Design the housing round a robot's wheeled base; 150 a year. Datum: the floor, midway between the drive wheels.

It is lowered over a floor plate 500 wide and 484 deep and rests on a deck 371 up. Above 377 the figure's skirt continues, 438 x 424 there. Six posts, 7.1 across, rise through your top, about 22 in from its rim. Two pillar screws with heads 10 across stand on the deck, 142 to either side and 132 back. Stay 22 off the floor and within 560 x 560.

A laser scanner, 50 square, stands 200 ahead. Its head looks out between 180 and 205 up and needs 200 degrees of view. Behind, a door 260 x 293 starts 62 up. Two sonars, 18 across, point backward and 10 degrees inward at ±168, 110 up. A charging socket, 18 across at its mouth, ends 7 behind your outer face at 229 to the right and 150 back, same height.

Brackets with M4 threads meet the wall 56 up, 70 and 108 degrees either side of the front. Two more without threads back the nose, 10 degrees either side. Shoes and trolleys hit it.

It is a large hollow body with a deep recess, made 150 times a year and kicked daily. Rotational moulding in HDPE gives it in one tough piece, 4 mm thick, from a tool far cheaper than an injection mould.

The scanner's slot is 32 high and runs right across the front, back to 110 ahead of centre. That opens about 220 degrees of view. Its faces have 1 degree of draft, and its root and lips are rounded by 6. A 76 mm hole in the slot's underside passes the scanner, which is at most 71 across its corners.

The bottom is cut away to a narrow lip so that the floor plate passes. The top keeps a flange 33.5 wide, which rests on the deck; its 9 mm holes clear the posts.

Such mouldings scatter by about 3 mm. The lower screw holes are therefore 10 for M4, under wide washers. The doorway leaves 2.5 round the door, and the sonar windows are 30 across. That 2.5 would not take a scatter of 3, so the openings must be cut after moulding, to a template set on the flange's post holes. The shell then shifts by only 0.95 on its posts, which leaves 1.5 for the door's own play.

The part in CadQuery (millimetres):

```python
"""Base shell."""

import math
import cadquery as cq

SIDES = (1, -1)  # left, right
STANDOFF_D = {3: 4.2, 4: 7.1}
STANDOFF_HIGH = 8


def paired(*spots):
    return [(s * x, y) for x, y in spots for s in SIDES]


WALL = 3
LACQUER = 0.12
RIDGE, RIDGE_FADE = 0.01, 0.2  # full sections swell a little toward the sides, which gives them draft to front and rear
HEM_Z = 375
NECK_R = 47
BODY = ((0, 269, 261, 261, 3, 2.4), (90, 264, 256, 256, 3, 2.4), (190, 252, 244, 244, 3, 2.4), (290, 235, 228, 228, 3, 2.4), (380, 218, 211, 211, 3, 2.4),
        (600, 178, 171, 166, 2.9, 2.3), (760, 147, 138, 132, 2.7, 2.3), (860, 128, 113, 111, 2.5, 2.4), (915, 120, 103, 103, 2.4, 2.4), (945, 120, 103, 103, 2.4, 2.4),
        (1010, 127, 117, 99, 2.7, 2.7), (1065, 133, 126, 98, 2.8, 2.8), (1110, 138, 112, 94, 2.7, 2.7), (1145, 143, 86, 80, 2.4, 2.4), (1166, 138, 64, 64, 2.2, 2.2),
        (1181, 106, 54, 54, 2.1, 2.1), (1192, 66, 49, 49, 2, 2), (1208, 49, NECK_R, NECK_R, 2, 2), (1230, NECK_R, NECK_R, NECK_R, 2, 2), (1290, NECK_R, NECK_R, NECK_R, 2, 2))
BASE_WALL, BASE_FOOT, BASE_EDGE, BASE_RIM = 4, 22, 5, 3  # wall, gap to the floor, radii of its lower and upper edge
BASE_MOUTH, BASE_FLANGE = 6.8, 33.5  # what is left of its floor and its top
SLOT_Z, SLOT_HIGH, SLOT_BACK, SLOT_DRAFT, SLOT_ROOT, SLOT_LIP = 192, 32, -110, 1, 6, 6
DOOR_WIDE, DOOR_Z, DOOR_GAP = 260, (62, 355), 2.5  # for battery pack, fuse and breaker
FLOOR_Z, DECK_T = 69, 2
TOP_Z = HEM_Z - BASE_WALL - DECK_T
PILLARS = paired((88, -87), (142, 132))
SCANNER_Y = -200
SCANNER_HOLE = 76
PORT_Z = 110
SONARS = (143, -143)
SOCKET = -124
SONAR_TOE, SONAR_WINDOW = 10, 30  # both look back and so many degrees inward: their cones meet 160 behind the base
BRACKET_T = 2
BRACKET_SCREW = 18
BRACKET_NUT = 13
BRACKET_SAG = 0.4  # a flat upright spans the shell's curve
SKIRT_LEAN = 10.5
BRACKETS = {"base": (-3, FLOOR_Z, -1, BASE_WALL, (70, -70, 108, -108)), "skirt": (SKIRT_LEAN, TOP_Z + STANDOFF_HIGH, 1, WALL, (70, -70, 105, -105, 155, -155))}
Z = cq.Vector(0, 0, 1)


def slopes_of(rows):
    steps = [math.dist(a, b) for a, b in zip(rows, rows[1:])]
    rates = [[(v - u) / h for u, v in zip(a, b)] for a, b, h in zip(rows, rows[1:], steps)]
    middle = [[2 * p * q / (p + q) if p * q > 0 else 0 for p, q in zip(a, b)] for a, b in zip(rates, rates[1:])]
    return [sum(steps[:k]) for k in range(len(rows))], [rates[0], *middle, rates[-1]]


BODY_SLOPES = slopes_of(BODY)


def row_at(share):
    """The row of BODY at that share of the way, on curves that pass through the given rows and never overshoot them."""
    run, slopes = BODY_SLOPES
    k = min(max(sum(r <= share * run[-1] for r in run) - 1, 0), len(BODY) - 2)
    h = run[k + 1] - run[k]
    t = (share * run[-1] - run[k]) / h
    return [(1 + 2 * t) * (1 - t) ** 2 * a + t * (1 - t) ** 2 * h * p + t * t * (3 - 2 * t) * b + t * t * (t - 1) * h * q for a, b, p, q in zip(BODY[k], BODY[k + 1], slopes[k], slopes[k + 1])]


def share_at(z):
    low, high = 0, 1
    for _ in range(30):
        middle = (low + high) / 2
        low, high = (middle, high) if row_at(middle)[0] < z else (low, middle)
    return low


def oval(angle, fullness):
    """A point of the unit section; the angle runs from the front toward the left hand."""
    u, v = math.sin(math.radians(angle)), -math.cos(math.radians(angle))
    r = (abs(u) ** fullness + abs(v) ** fullness) ** (-1 / fullness)
    return u * r, v * r


def on_body(share, angle):
    """A point of the figure's outside, at that share of the way along BODY's rows."""
    z, wide, front, back, *fullness = row_at(share)
    u, v = oval(angle, fullness[math.cos(math.radians(angle)) < 0])
    ridge = RIDGE * (fullness[0] - 2) * (1 - math.tanh(abs(v) / RIDGE_FADE))
    return cq.Vector(wide * u * (1 + ridge), (back if v > 0 else front) * v, z)


def normal_of(form, share, angle):
    return (form(share, angle + 0.5) - form(share, angle - 0.5)).cross(form(share + 1e-3, angle) - form(share - 1e-3, angle)).normalized()


def skin(form, inset, rings, spokes, end):
    """The solid whose face lies that far inside the form, lofted through closed sections."""
    sections, angles = [], [360 * (k / spokes - 0.5) for k in range(spokes)]
    for i in range(rings):
        share = end * i / (rings - 1)
        points = [form(share, a) - normal_of(form, share, a) * inset for a in angles]
        if i in (0, rings - 1):  # the end sections are flat
            middle = sum(p.z for p in points) / len(points)
            points = [cq.Vector(p.x, p.y, middle) for p in points]
        line = cq.Edge.makeSpline(points, periodic=True, parameters=list(range(spokes + 1)))
        sections.append(cq.Wire.assembleEdges([line]))
    return cq.Solid.makeLoft(sections)


def outward(angle):
    return cq.Vector(math.sin(math.radians(angle)), -math.cos(math.radians(angle)), 0)


def base_body(inset):
    """The closed base with its scanner slot, or the room that far inside it."""
    rise = 200 * math.tan(math.radians(SLOT_DRAFT))
    room = cq.Workplane(origin=(0, 0, BASE_FOOT + inset)).box(1600, 1600, HEM_Z - BASE_FOOT - 2 * inset, centered=(True, True, False))
    base = cq.Workplane(obj=skin(on_body, inset, 14, 40, share_at(HEM_Z + 20))).intersect(room)
    base = base.faces("<Z").edges().fillet(BASE_EDGE - inset)
    if not inset:
        base = base.faces(">Z").edges().fillet(BASE_RIM)
    low, high = SLOT_Z - SLOT_HIGH / 2 - inset, SLOT_Z + SLOT_HIGH / 2 + inset
    slot = (
        cq.Workplane("YZ", origin=(-300, 0, 0))
        .polyline([(SLOT_BACK + inset, low), (SLOT_BACK + inset, high), (SLOT_BACK - 200, high + rise), (SLOT_BACK - 200, low - rise)])
        .close()
        .extrude(600)
        .edges("|X and >Y")
        .fillet(SLOT_ROOT + inset)
    )
    return (
        base.cut(slot)
        .faces(cq.selectors.AreaNthSelector(-1))
        .edges()
        .filter(lambda e: SLOT_Z - SLOT_HIGH < e.BoundingBox().zmin and e.BoundingBox().zmax < SLOT_Z + SLOT_HIGH)
        .fillet(SLOT_LIP - inset)
    )


def body_spot(z, angle, inset=0):
    """The point at that height, that far inside base, skirt or torso, and the way outward there."""
    share = share_at(z + inset * normal_of(on_body, share_at(z), angle).z)
    way = normal_of(on_body, share, angle)
    return on_body(share, angle) - way * inset, way


def flat(way):
    return cq.Vector(way.x, way.y, 0).normalized()


def body_plan(z, inset):
    """The outline of the body at that height, drawn in by so much."""
    spots = [body_spot(z, angle) for angle in range(0, 360, 9)]
    points = [p - flat(way) * inset for p, way in spots]
    return [(p.x, p.y) for p in points]


def nuts_of(kind):
    """Where a shell bracket's nuts meet the shell, and the level way outward there."""
    lean, foot, stands, wall, angles = BRACKETS[kind]
    height = foot + stands * BRACKET_NUT * math.cos(math.radians(lean))
    spots = [body_spot(height, angle, wall) for angle in angles]
    return [(point - flat(way) * BRACKET_SAG, flat(way)) for point, way in spots]


def shell_screws(kind):
    """Places of the screws through the shell, each with its axis."""
    lean, _, stands, wall, _ = BRACKETS[kind]
    places = []
    for point, way in nuts_of(kind):
        axis = way * math.cos(math.radians(lean)) + Z * (stands * math.sin(math.radians(lean)))
        places.append((point + axis * (wall + BRACKET_SAG + LACQUER), axis))
    return places


def foot_screws(kind):
    """Places of the screws through the feet of upright brackets, each with its axis."""
    lean = math.radians(BRACKETS[kind][0])
    return [(point + way * (BRACKET_NUT * math.sin(lean) - BRACKET_SCREW) + Z * (BRACKET_T - BRACKET_NUT * math.cos(lean)), Z) for point, way in nuts_of(kind)]


def socket_place():
    point, way = body_spot(PORT_Z, SOCKET)
    return cq.Vector(point.x, point.y, PORT_Z), flat(way)


def bore(part, places, diameter, reach=12):
    """Holes in the part, reaching so far to both sides of each place."""
    for point, axis in places:
        part = part.cut(cq.Workplane(cq.Plane(origin=point - axis * reach, normal=axis)).circle(diameter / 2).extrude(2 * reach))
    return part


FLOAT_HOLE = 10  # the base shell hangs by its flange, so its lower screws float by 3 each way
BASE_HOLES = [(shell_screws("base"), FLOAT_HOLE), (foot_screws("skirt"), STANDOFF_D[4] + 1.9), ([socket_place()], 26),
              ([(cq.Vector(0, SCANNER_Y, SLOT_Z - SLOT_HIGH / 2 - BASE_WALL), Z)], SCANNER_HOLE)]


def base_openings():
    """What is routed out of the base shell's floor and top; the top's flange clears the rear pillars' screws."""
    deep = BASE_WALL + 1
    mouth = cq.Workplane(origin=(0, 0, BASE_FOOT - deep)).spline(body_plan(BASE_FOOT, BASE_MOUTH), periodic=True, makeWire=True).extrude(2 * deep)
    neck = cq.Workplane(origin=(0, 0, HEM_Z - deep)).spline(body_plan(HEM_Z, BASE_FLANGE), periodic=True, makeWire=True).extrude(2 * deep)
    screws = cq.Workplane(origin=(0, 0, HEM_Z - deep)).pushPoints(PILLARS[2:]).circle(9).extrude(2 * deep)
    return mouth, neck.union(screws)


def doorway():
    return (
        cq.Workplane()
        .box(DOOR_WIDE + 2 * DOOR_GAP, 300, DOOR_Z[1] - DOOR_Z[0] + 2 * DOOR_GAP, centered=(True, False, True))
        .edges("|Y")
        .fillet(3.2)
        .translate((0, 0, sum(DOOR_Z) / 2))
    )


def sonar_windows():
    spots = [body_spot(PORT_Z, angle)[0] - outward(180 + s * SONAR_TOE) * (2 * BASE_WALL) for s, angle in zip(SIDES, SONARS)]
    return cq.Workplane("XZ").pushPoints([(p.x, PORT_Z) for p in spots]).circle(SONAR_WINDOW / 2).extrude(-300)


shell = base_body(0).cut(base_body(BASE_WALL))
for opening in (*base_openings(), doorway(), sonar_windows()):
    shell = shell.cut(opening)
for places, diameter in BASE_HOLES:
    shell = bore(shell, places, diameter)

result = shell
```
